Four of these hang a gripper's tray under its adapter plate, 240 a year, in a tool that is washed daily and shaken at every pick. Taking the tray floor's top as datum, an M5 weld stud rises 10 mm, with a flange 6.5 mm wide and 1 mm thick at its foot and a plain neck up to 2 mm; the plate's underside is at 49 mm, with a seat 2 mm deep for each post, through which an M5 screw reaches 9 mm further down. One seat is round and 9.1 mm wide, one is a slot 9.1 mm wide and 11 mm long, and two are round and 11 mm wide. When someone leans on the tray's side with 150 N, one post sees a pull of about 120 N or a side load of about 38 N, and the fitter must be able to hold it against turning.

The length follows from the gap: 49 mm plus 2 mm in the seat makes 51 mm. I turn it from 9 mm stainless 303 bar, which cuts well and needs no coating in the wash. The bar's own diameter fits the round 9.1 mm seat, and the slot across its width, with 0.05 mm at each side. These two place the tray; the 11 mm seats leave 1 mm all round.

Both ends are tapped M5, 12 mm deep, enough for the 10 mm stud below and the 9 mm of screw above. The lower end is opened to 7 mm for the first 2 mm. Without that recess the post would stand on the stud's flange instead of the floor, and rock. A ring 0.7 mm wide remains round it as the foot, inside the chamfer.

Neither load sets the size: 120 N is under 10 N/mm² in an M5 thread, and 38 N over 49 mm bends the weakest section, the foot's ring of 8.4 mm outside and 7 mm inside, to about 62 N/mm². Two flats, 8 mm across and 6 mm long, start 14 mm above the foot and take a spanner.

The model, in CadQuery:

```python
"""Standoff."""

import math
import cadquery as cq

G18 = 9.73  # pipe thread G1/8
THREADS = {2.5: (0.45, 2.9), 4: (0.7, 4.5), 5: (0.8, 5.5), 6: (1, 6.6), G18: (0.907, 10.2)}
DRILL_POINT = 140
EDGE = 0.3  # broken edges
FRAME_SCREW = 5
STANDOFF_D = 9
STANDOFF_L = 51
STANDOFF_TAP = 12
SPANNER, SPANNER_Z, SPANNER_L = 8, 14, 6  # flats on a standoff
STUD_FLANGE = 6.5
STUD_NECK = 2
STUD_RECESS = STUD_FLANGE + 0.5


def tap_drill(d):
    return round(20 * (d - THREADS[d][0])) / 20


def drilled_depth(d, depth):
    """Depth of a blind tap hole to the drill's tip."""
    return depth + 1.5 * THREADS[d][0] + 0.1 + tap_drill(d) / 2 / math.tan(math.radians(DRILL_POINT / 2))


def blind_thread(d, depth):
    """The room of a blind tapped hole, down from z = 0."""
    r, tip = tap_drill(d) / 2, drilled_depth(d, depth)
    return (
        cq.Workplane("XZ")
        .polyline([(0, 0), (0, -tip), (r, r / math.tan(math.radians(DRILL_POINT / 2)) - tip), (r, -depth), (d / 2, -depth), (d / 2, 0)])
        .close()
        .revolve(360, (0, 0, 0), (0, 1, 0))
    )


thread = blind_thread(FRAME_SCREW, STANDOFF_TAP)
recess = cq.Workplane("XY").circle(STUD_RECESS / 2).extrude(STUD_NECK)
flats = (
    cq.Workplane("XY", origin=(0, 0, SPANNER_Z))
    .rarray(1, SPANNER + STANDOFF_D, 1, 2)
    .rect(STANDOFF_D, STANDOFF_D)
    .extrude(SPANNER_L)
)

standoff = (
    cq.Workplane("XY")
    .circle(STANDOFF_D / 2)
    .extrude(STANDOFF_L)
    .edges("%CIRCLE")
    .chamfer(EDGE)
    .cut(thread.translate((0, 0, STANDOFF_L)))
    .cut(thread.rotate((0, 0, 0), (1, 0, 0), 180))
    .cut(recess)
    .cut(flats)
)

result = standoff
```
